Two steel plates, each 5 thick, must stand 110 apart and parallel on either side of a switch's moving drive, and 600 of these pillars a year hold them there, two to a switch, together with two tubular spacers, also 110 long, on tie rods 86 from the pillars. The drive's stop pin stands between the plates too, 49 from the nearer pillar, with shoulders 110 apart. Each pillar sits between 6.6 mm holes in the two plates, one of them countersunk because a flat sheet lies against that plate, and takes M6 screws that reach 15 into it at both ends. A swinging disc passes 24 from the pillar's axis and a sliding plunger 20 from it; the place is dry, inside an outdoor cabinet.

What matters here is length, since the two pillars and the two spacers together set how parallel the plates are; the pillars must match the spacers as well as each other, and none of the four may be shorter than the stop pin between its shoulders, or the pin props the plates apart. I take 16 mm bright steel bar, face it to 110 on the lathe and tap both ends in line. The outside stays as drawn.

A diameter of 16 leaves 16 to the disc and 12 to the plunger, and gives each plate a ring-shaped seat round its 6.6 hole that resists tilting.

The threads are M6, 18 deep, with 6 more for the tap to run out, so a screw that reaches 15 never bottoms. Between the two holes 62 of solid bar remain. A zinc coat keeps rust off, with the threads masked.

CAD program (CadQuery, mm):

```python
"""Pillar."""

import cadquery as cq

COARSE = {3: 0.5, 4: 0.7, 5: 0.8, 6: 1, 8: 1.25, 10: 1.5, 12: 1.75, 20: 2.5}
DRIVE_GAP = 110
PILLAR_D = 16
PILLAR_THREAD = 6
PILLAR_THREAD_L = 18
TAP_RUNOUT = 6

pillar = cq.Workplane("XY").circle(PILLAR_D / 2).extrude(DRIVE_GAP)
for end in ("<Z", ">Z"):
    pillar = (
        pillar.faces(end)
        .workplane()
        .hole(PILLAR_THREAD, PILLAR_THREAD_L)
        .faces(end)
        .workplane()
        .hole(PILLAR_THREAD - COARSE[PILLAR_THREAD], PILLAR_THREAD_L + TAP_RUNOUT)
    )

result = pillar
```
